In a toy's axle housing this gear takes the drive from a lengthwise pinion and turns a 3 mm hexagon cross axle, which slides in during assembly, at 45 rpm. The datum is the crossing of the two axes, at 90°: the pinion is a straight bevel of module 1 with 12 teeth that start 4.1 mm from the crossing, the ratio is to be 12:14, and the housing leaves flat walls about 18.0 mm apart, centred on the crossing, with a roof 7.5 mm above the axle and a cover 7.7 mm below. The highest torque is nominally 0.16 N·m, when a clutch upstream slips against a held track; 40,000 are needed a year.

The mesh pushes this gear sideways, away from the crossing, and the housing's walls are the only thing to stop it. I give it a hub on each side, 17.65 mm long in all, so the walls place it with about 0.3 mm of end play and no clips. The short hub, 6.7 mm across, takes the thrust. The long one, 5.8 mm, passes the pinion's toe with room to spare.

Fourteen teeth of module 1 would reach 7.65 mm from the axis and foul the roof at 7.5 mm, so I crop them at 7.2 mm. At a mean radius near 5.4 mm, 0.16 N·m is about 30 N on the teeth, which moulded acetal bears, and it runs well against plastic and steel.

The hexagon bore is 3.12 mm across flats to slide on the bar, straight for 5 mm in the middle and opening outward for the core pins. The gate lies in a notch 0.6 mm deep in the short hub's end, so its stub can't rub on the wall.

The part in CadQuery (millimetres):

```python
"""Axle gear. Its short hub takes the thrust; its long hub leaves the end play."""

import math
import cadquery as cq

WALL = 1.6
DRAFT, FINE = 1, 0.6  # degrees: walls; ribs, bores and seats
PLAY, LEAD_IN, THRUST_GAP = 0.2, 0.3, 0.05
HEX_SLIDE = 3.12
HEX_LAND = 2.5
CASE_HALF = 10.7
JOURNAL_D = 5.6
SHOULDER_D = 6.7
BEVEL_M, PINION_TEETH, CROWN_TEETH, BEVEL_R = 1, 12, 14, 7.2  # the teeth bear 34 MPa when the clutch slips against one jammed axle
CROWN_TOE = 3.6
CROWN_BACK = 7.8
GATE_NOTCH_W, GATE_NOTCH_DEEP = 2, 0.6  # it sinks the axle gear's gate below the thrust face
PRESSURE = 20
BACKLASH = 0.07


def polar(radius, degrees):
    return radius * math.cos(math.radians(degrees)), radius * math.sin(math.radians(degrees))


def hexagon(across_flats, z):
    return cq.Workplane("XY", origin=(0, 0, z)).polygon(6, across_flats / math.cos(math.radians(30)))


def hexagon_bore(across_flats, ends):
    """A straight land on each side of z = 0, from which the bore opens out to its ends."""
    bore = hexagon(across_flats, 0).extrude(HEX_LAND, both=True)
    for end in ends:
        length = abs(end) - HEX_LAND
        mouth = across_flats + 2 * length * math.tan(math.radians(FINE))
        bore = bore.union(hexagon(mouth, end).extrude(-math.copysign(length, end), taper=FINE))
    return bore


def flank(teeth, module, shift, beyond=0):
    """(radius, half the tooth's angle) at the root, and at the start, middle and tip of the involute."""
    alpha, pitch = math.radians(PRESSURE), module * teeth / 2
    base, root, tip = pitch * math.cos(alpha), pitch + module * (shift - 1.25), pitch + module * (shift + 1) + beyond
    start = max(base, root + 0.05)

    def half(radius):
        angle = math.acos(base / radius)
        thick = (math.pi / 2 + 2 * shift * math.tan(alpha) - BACKLASH / module) / teeth
        return math.degrees(thick + math.tan(alpha) - alpha - math.tan(angle) + angle)

    return [(root, half(start)), *[(r, half(r)) for r in (start, (start + tip) / 2, tip)]]


def tooth_shape(plane, points):
    """A tooth or a gap about the x axis, from the four points of one flank."""
    other = [(x, -y) for x, y in points]
    return (
        cq.Workplane(plane)
        .moveTo(*other[1])
        .threePointArc(other[2], other[3])
        .lineTo(*points[3])
        .threePointArc(points[2], points[1])
        .lineTo(*points[0])
        .lineTo(*other[0])
        .close()
        .val()
    )


def bevel(teeth, mate, toe, back, first_gap=0):
    """A straight bevel gear with its apex at the origin."""
    cone, pitch = math.atan2(teeth, mate), BEVEL_M * teeth / 2
    face, outside = math.tan(cone + math.atan(2 / math.hypot(teeth, mate))), min(pitch + BEVEL_M * math.cos(cone), BEVEL_R)
    virtual = teeth / math.cos(cone)
    points = [polar(r, 180 / virtual - half) for r, half in flank(virtual, BEVEL_M, 0, beyond=0.2)]
    points[0] = (points[0][0], min(points[0][1], points[1][1] - 0.01))
    heel = cq.Vector(pitch, 0, BEVEL_M * mate / 2)
    sections = [
        tooth_shape(
            cq.Plane(heel * k, (math.cos(cone), 0, -math.sin(cone)), heel),
            [(k * (u - BEVEL_M * virtual / 2), k * v) for u, v in points],
        )
        for k in (0.5, 1.3)
    ]
    gap = cq.Workplane(obj=cq.Solid.makeLoft(sections, True))
    gear = (
        cq.Workplane("XZ")
        .polyline([(0, toe), (toe * face, toe), (outside, outside / face), (outside, back), (0, back)])
        .close()
        .revolve(360, (0, 0, 0), (0, 1, 0))
    )
    for i in range(teeth):
        gear = gear.cut(gap.rotate((0, 0, 0), (0, 0, 1), first_gap + i * 360 / teeth))
    return gear


half = CASE_HALF - WALL - PLAY
bottom, top = PLAY - half, half + THRUST_GAP

journal = (
    cq.Workplane("XY", origin=(0, 0, CROWN_TOE))
    .circle((JOURNAL_D + 0.2) / 2)
    .extrude(bottom - CROWN_TOE, taper=FINE)
    .faces("<Z")
    .edges()
    .fillet(LEAD_IN)
)
shoulder = (
    cq.Workplane("XY", origin=(0, 0, CROWN_BACK))
    .circle(SHOULDER_D / 2)
    .extrude(top - CROWN_BACK, taper=DRAFT)
    .faces(">Z")
    .edges()
    .fillet(LEAD_IN)
)
recess = (
    cq.Workplane("XY", origin=(0, 0, CROWN_BACK))
    .circle((SHOULDER_D + 3.6) / 2)
    .circle(SHOULDER_D / 2)
    .extrude(-0.8)
)
gate_notch = cq.Workplane("XY", origin=(0, 0, top - GATE_NOTCH_DEEP)).box(
    GATE_NOTCH_W, SHOULDER_D, GATE_NOTCH_DEEP, centered=(True, False, False)
)

result = (
    bevel(CROWN_TEETH, PINION_TEETH, CROWN_TOE, CROWN_BACK, 180 / CROWN_TEETH)
    .union(journal)
    .union(shoulder)
    .cut(recess)
    .cut(hexagon_bore(HEX_SLIDE, (bottom, top)))
    .cut(gate_notch)
)
```
